This piece carries a mower's engine and generator above the cutting deck and leaves room for their belt below. 400 a year.

Datum: crankshaft axis and engine flange; x to the rear.

- Engine, 14 kg, with 3 kg of pulley, hub and blades on its crankshaft: 80 mm spigot, 3 mm deep; four M8 bolts from below on a 203 mm circle, at 45 degrees.
- Generator, 4.5 kg, at x 228: four M8 bolts from above at ±30 along and ±76 across. Nobody can hold nuts below. It is lifted out with its pulley, 87 mm across.
- Pulleys, up to 107 mm across, turn 12 to 32 mm below the flange and must stay 10 mm above the deck.
- Deck: flat, with six M8 bolts at x -95, 96 and 287, y ±150.
- Generator's guard: M6 screws at x 185 and 289, y ±108. A relay: M5 at x 128, y 56.
- Shocks of 3 g; engine torque 13 Nm.
- Clippings must stay out of the belt's space; water must drain.

A plate on pillars would leave the belt open to grass. A folded hat section carries the load and closes the sides in one piece, so I cut it from 4 mm S235 and fold it.

It is 47 mm high, which puts the pulleys 15 mm above the deck. The top is 264 mm wide. Feet 32 mm wide take the deck's bolts outside the webs, within a spanner's reach. Lips fold down at both ends and stop 2 mm above the deck, so water runs out.

The folds need a 9 mm relief at each of the four corners between lips and webs. Left open, it is a gap 7 mm wide over the whole height, and clippings get in to the belt. So an 8 mm square bar of S235, 45 mm long, closes each corner, level with the top and welded to lip and web. Like the lips, it stops 2 mm above the deck.

In a 3 g shock the engine and what hangs on its crankshaft, 17 kg, press with 500 N, half on each side, 56 mm from the web. That bends the top by 14,000 Nmm. About 200 mm of its length share it, less 81 mm for the spigot's opening: 119 x 4² / 6 = 317 mm³, or 44 MPa.

The generator's opening is 92 mm, so the pulley passes with 2.7 mm all round. Its bolt holes are 10.6 mm, for the pilots of M8 weld nuts. The guard's and relay's holes take clinch nuts.

CAD program (build123d, mm):

```python
"""Engine bridge. The crankshaft's axis stands at x = -20, y = 0, and the engine's flange lies on z = 247."""

import math
from build123d import *

SIDES = (-1, 1)  # left, right
ENDS = (-1, 1)  # front, rear
CUT_PLAY = 0.3
CUT_NOW = 135
DECK_TOP = CUT_NOW + 65
BLADE_X = -20
BRIDGE_T, BRIDGE_H, BRIDGE_HALF, BRIDGE_FOOT = 4, 47, 132, 32
BRIDGE_FRONT, BRIDGE_BACK, BRIDGE_DRAIN = -140, 294, 2  # the end lips stop BRIDGE_DRAIN above the deck
CORNER_BAR = 8  # square bar, welded in where the folds' relief parts lip and web
BRIDGE_TOP = DECK_TOP + BRIDGE_H
BRIDGE_BOLTS = [(x, side * (BRIDGE_HALF + 18)) for x in (-115, 76, 267) for side in SIDES]
ENGINE_PCD = 203
GENERATOR_PULLEY_D = 80
BELT_C = 228
GENERATOR_X = BLADE_X + BELT_C
GENERATOR_BOLT = (30, 76)
RELAY_SCREW = (108, 56)
COVER_HALF = 95
COVER_SCREWS = [(x, side * (COVER_HALF + 13)) for x in (165, 269) for side in SIDES]


def sin(degrees):
    return math.sin(math.radians(degrees))


def cos(degrees):
    return math.cos(math.radians(degrees))


def polar(radius, degrees, about=(0, 0)):
    return about[0] + radius * cos(degrees), about[1] + radius * sin(degrees)


def rounded(corners):
    """A polygon of corners (x, y) or (x, y, radius)."""
    with BuildSketch() as sketch:
        Polygon(*[c[:2] for c in corners], align=None)
        for x, y, radius in [c for c in corners if len(c) == 3 and c[2]]:
            fillet(sketch.vertices().sort_by_distance((x, y, 0))[0], radius)
    return sketch.sketch


def bent(points, t, radius=None):
    """The section of a folded sheet: one face runs through the points and the metal lies to its left."""
    radius, points = radius or t, [Vector(p) for p in points]
    runs = [(b - a).normalized() for a, b in zip(points, points[1:])]
    face, back = [], []
    for p, before, after in zip(points, runs[:1] + runs, runs + runs[-1:]):
        q = p + Vector(0, 0, 1).cross(before + after) * (t / (1 + before.dot(after)))
        turn = before.cross(after).Z
        outer, inner = (0, 0) if abs(turn) < 1e-6 else (radius + t, radius) if turn > 0 else (radius, radius + t)
        face.append((p.X, p.Y, outer))
        back.append((q.X, q.Y, inner))
    return rounded(face + back[::-1])


ENGINE_BOLTS = [polar(ENGINE_PCD / 2, 45 + 90 * k) for k in range(4)]
GENERATOR_BOLTS = [(a * GENERATOR_BOLT[0], b * GENERATOR_BOLT[1]) for a in ENDS for b in SIDES]

half, foot, relief, low = BRIDGE_HALF - BRIDGE_T, BRIDGE_HALF + BRIDGE_FOOT, 2 * BRIDGE_T + 1, DECK_TOP + BRIDGE_DRAIN
section = [(-foot, DECK_TOP), (-half, DECK_TOP), (-half, BRIDGE_TOP - BRIDGE_T), (half, BRIDGE_TOP - BRIDGE_T), (half, DECK_TOP), (foot, DECK_TOP)]
with BuildPart() as bridge:
    extrude(Plane.YZ.offset(BRIDGE_FRONT + relief) * bent(section, BRIDGE_T), BRIDGE_BACK - BRIDGE_FRONT - 2 * relief, dir=(1, 0, 0))
    extrude(Plane.XZ * bent([(BRIDGE_BACK, low), (BRIDGE_BACK, BRIDGE_TOP), (BRIDGE_FRONT, BRIDGE_TOP), (BRIDGE_FRONT, low)], BRIDGE_T), BRIDGE_HALF - relief, both=True)
    inset = relief - CORNER_BAR / 2  # of the corner bars' middles; they keep clippings from the belt
    with Locations(*[(x, side * (BRIDGE_HALF - inset), low) for x in (BRIDGE_FRONT + inset, BRIDGE_BACK - inset) for side in SIDES]):
        Box(CORNER_BAR, CORNER_BAR, BRIDGE_TOP - low, align=(Align.CENTER, Align.CENTER, Align.MIN))
    with BuildSketch(Plane.XY.offset(BRIDGE_TOP)):
        with Locations((BLADE_X, 0)):
            Circle(40 + CUT_PLAY)  # takes the engine's spigot
            with Locations(*ENGINE_BOLTS):
                Circle(4.5)
        with Locations((GENERATOR_X, 0)):  # the generator lifts out with its pulley
            Circle(GENERATOR_PULLEY_D / 2 + 6)
            with Locations(*GENERATOR_BOLTS):
                Circle(10.6 / 2)  # takes a weld nut's pilot
        with Locations(*BRIDGE_BOLTS):
            Circle(4.5)
        with Locations(*COVER_SCREWS):
            Circle(8.7 / 2)
        with Locations(RELAY_SCREW):
            Circle(3.2)
    extrude(amount=-BRIDGE_H, mode=Mode.SUBTRACT)

result = bridge.part
```
